A gym's press arm hinges on a swinging support and is locked to it by a 12 mm spring pin, 90 mm from the hinge axis. This part is the support's half of that lock. With 0 degrees pointing level to the rear and 90 straight up, the arm must lock from 0 to 132 degrees, in steps of 15 degrees or less. The part is welded to the 50 mm hub on the hinge axis and to the outer face of a tube that rises from it at 80 degrees. The pin's barrel ends 11 mm from that face, and the pin reaches to 0.5 mm from it. The pin pushes along its arc with up to 5.4 kN. One per machine, 2,000 a year.

The pin bends less the closer its barrel is to the plate, so I fill the 11 mm space with a 10 mm plate and leave 1 mm to run free. It is laser cut from S235.

Twelve holes of 12.5 mm at 12 degree steps cover the range. Neighbouring holes keep 6.3 mm of steel between them; at 10 degrees only 3.2 mm would be left. The pin bears on 12 x 9.5 mm, which is 47 MPa.

The outline is a sector from -10 to 140 degrees with a radius of 105 mm. That leaves 8.8 mm outside the holes and at least 6.3 mm beyond the end ones. Tearing out there means shearing two strips of 6.3 x 10 mm, at 43 MPa. A round notch of 25 mm radius seats the plate on the hub for welding.

The part in CadQuery (millimetres):

```python
"""Press sector."""

from math import cos, hypot, radians, sin
import cadquery as cq

HUB = 50
EAR_TILT = 30
INDEX_R = 90
INDEX_STEP = 12
SECTOR = 10
PRESS_PIN = 12


def polar(r, angle):
    return (r * cos(radians(angle)), r * sin(radians(angle)))


sector = (
    cq.Workplane("XY")
    .moveTo(0, 0)
    .lineTo(*polar(INDEX_R + 15, -10))
    .threePointArc(polar(INDEX_R + 15, 65), polar(INDEX_R + 15, 140))
    .close()
    .extrude(SECTOR)
    .edges("|Z")
    .filter(lambda e: hypot(e.Center().x, e.Center().y) > INDEX_R)
    .fillet(6)
)

hub = cq.Workplane("XY").circle(HUB / 2).extrude(SECTOR)

pins = (
    cq.Workplane("XY")
    .polarArray(INDEX_R, 90 - EAR_TILT - 5 * INDEX_STEP, INDEX_STEP, 12, fill=False)
    .circle((PRESS_PIN + 0.5) / 2)
    .extrude(SECTOR)
)

result = sector.cut(hub).cut(pins)
```
